- Carries a joint's torque, 34 N m at peak, from its gear to the next link.
- Datum: joint axis and the next link's rim, z = 0; the gear lies toward plus z.
- Next link: recess 71 mm across, 5 mm deep. Ten M3 hexagon screws already stand in it on 62 mm, every 30° except 0° and 180°. Heads are 5.5 mm across flats and clamp at z = 1.5 with 2 kN. Only a spanner from the side reaches them.
- A radial M2.5 screw at 0°, z = -2.5, fixes the angle.
- Gear ring: 50 mm outside, face at z = 3.5; eight M3 screws on 44 mm, at 45° ± 15° in each quarter. O-ring 37 x 1 mm.
- Wire-tube hub: 24 x 2 mm, 14 mm spigot, six M2 screws on 18.5 mm.
- Seam seal runs on 72 mm.
- 900 yearly.

The screws can't be put in from the front, so the flange has to pass over their heads. Each gets a keyhole: a 6.8 mm hole for the head and a 3.4 mm slot that runs 11° round to the screw. A short twist seats all ten, and at peak torque each carries 34 / 0.031 / 10 = 110 N.

A head bears on its washer face, which may be only 4.57 mm across, and over an open slot that leaves about 4.9 mm². At 2 kN that presses with some 410 MPa. 7075-T6 yields at about 500 MPa and 6061-T6 at about 275, which is why I take 7075 rather than a softer alloy. The flange is 6.5 mm thick there.

A 54 mm skirt reaches 3.3 mm over the gear ring and locates the flange on it. Gear screws sink into 6 mm counterbores, 3.5 mm deep, so that they clear the next link. The notch for the radial screw stops short of the 72 mm land, which leaves the seal an unbroken track.

Round seats are turned from bar; keyholes and holes are milled. Anodising protects it.

The model, in CadQuery:

```python
"""Small output flange. The brief's datum, the next link's rim, lies at z = -53.5 here; the gear is toward plus z in both."""

import math
import cadquery as cq

PITCH = {2: 0.4, 2.5: 0.45, 3: 0.5, 4: 0.7, 5: 0.8, 6: 1, 8: 1.25}
CLEAR = {2: 2.4, 2.5: 2.9, 3: 3.4, 4: 4.5, 5: 5.5, 6: 6.6, 8: 9}
CAP_HEAD = {2: 3.8, 2.5: 4.5, 3: 5.5, 4: 7, 5: 8.5, 6: 10, 8: 13}      # ISO 4762
COUPLING_FIT = 0.1          # off a flange or spigot that is set in its recess by hand
FLANGE_PROUD = 1.5          # of the output flange over its neighbour's rim
NOTCH_W, NOTCH_DEEP, NOTCH_R = 9, 0.5, 2
LOCATING = 2.5
O_RING_CORD, O_RING_ROOM = 1, 0.8
LAND_CLEAR = 0.2


def ring_of(d, angles):
    return [(d / 2 * math.cos(math.radians(a)), d / 2 * math.sin(math.radians(a))) for a in angles]


def evenly(count, start=0):
    return [start + 360 * k / count for k in range(count)]


nose_d, seam = 75, 53.5
recess, pilot_d, screw, divisions, coupling_pcd, keyhole_d, twist = 5, 71, 3, 12, 62, 6.8, 11
output_pcd, output_angles = 44, [a + b for a in evenly(4, 45) for b in (-15, 15)]
hub_d, hub_t, hub_spigot, hub_pcd, hub_screw = 24, 2, 14, 18.5, 2
spline_d, spline_w, spline_z = 50, 6, -50
output_sink, skirt_d, o_ring = 3.5, 54, 37

flange_face, flange_back = -seam - recess, -seam + FLANGE_PROUD
flange_d = pilot_d - COUPLING_FIT
land_d = nose_d - 3
coupling_angles = [a for a in evenly(divisions) if a % 180]


def broken(corners):
    """An outline whose corners may carry a third number, their chamfer."""
    points = []
    for before, here, after in zip(corners[-1:] + corners[:-1], corners, corners[1:] + corners[:1]):
        if len(here) == 2:
            points.append(here)
        else:
            for other in (before, after):
                share = here[2] / math.dist(here[:2], other[:2])
                points.append((here[0] + (other[0] - here[0]) * share, here[1] + (other[1] - here[1]) * share))
    return points


def output_flange_profile():
    r, top = flange_d / 2, spline_z + spline_w * 0.55
    seal, land, collar = o_ring / 2 + O_RING_CORD + 0.2, land_d / 2, LAND_CLEAR - seam
    return [(hub_d / 2 + 0.1, flange_face), (r, flange_face, 0.5), (r, collar), (land, collar), (land, flange_back),
            (skirt_d / 2, flange_back), (skirt_d / 2, top, 0.3), (spline_d / 2 + 0.01, top, 0.3),
            (spline_d / 2 + 0.01, spline_z), (seal, spline_z), (seal, spline_z - O_RING_ROOM), (hub_spigot / 2, spline_z - O_RING_ROOM),
            (hub_spigot / 2, flange_face + hub_t, 0.3), (hub_d / 2 + 0.1, flange_face + hub_t)]


def keyhole():
    """One keyhole of the coupling, its slot starting on the x axis."""
    thick = recess + FLANGE_PROUD
    r, half = coupling_pcd / 2, CLEAR[screw] / 2
    inner = ring_of(2 * (r - half), (0, twist / 2, twist))
    outer = ring_of(2 * (r + half), (0, twist / 2, twist))
    base = cq.Workplane("XY", origin=(0, 0, flange_face))
    slot = (
        base.moveTo(*inner[0])
        .threePointArc(inner[1], inner[2])
        .lineTo(*outer[2])
        .threePointArc(outer[1], outer[0])
        .threePointArc((r, -half), inner[0])
        .close()
        .extrude(thick)
    )
    head = base.pushPoints(ring_of(coupling_pcd, [twist])).circle(keyhole_d / 2).extrude(thick)
    return slot.union(head)


part = cq.Workplane("XZ").polyline(broken(output_flange_profile())).close().revolve(360, (0, 0), (0, 1))

# the keyhole side of the coupling
hole = keyhole()
for a in coupling_angles:
    part = part.cut(hole.rotate((0, 0, 0), (0, 0, 1), a))

# a notch in the rim; it stops short of the land that is sealed on
floor = pilot_d / 2 - NOTCH_DEEP
notch = (
    cq.Workplane("XY", origin=(floor + 30, 0, flange_face))
    .rect(60, NOTCH_W)
    .extrude(recess + LAND_CLEAR)
    .edges("|Z")
    .fillet(NOTCH_R)
)
part = part.cut(notch)

# blind thread, drilled two pitches deeper
radial = cq.Workplane("YZ", origin=(floor, 0, flange_face + recess / 2))
part = part.cut(radial.circle(LOCATING / 2).extrude(-5))
part = part.cut(radial.circle((LOCATING - PITCH[LOCATING]) / 2).extrude(-(5 + 2 * PITCH[LOCATING])))

# screws of the output and the hub, from the front
result = (
    part.faces("<Z")
    .workplane(origin=(0, 0, flange_face))
    .pushPoints(ring_of(output_pcd, output_angles))
    .cboreHole(CLEAR[screw], CAP_HEAD[screw] + 0.5, output_sink)
    .faces("<Z")
    .workplane(origin=(0, 0, flange_face))
    .pushPoints(ring_of(hub_pcd, evenly(6)))
    .circle(hub_screw / 2)
    .cutBlind(-(spline_z - flange_face))
)
```
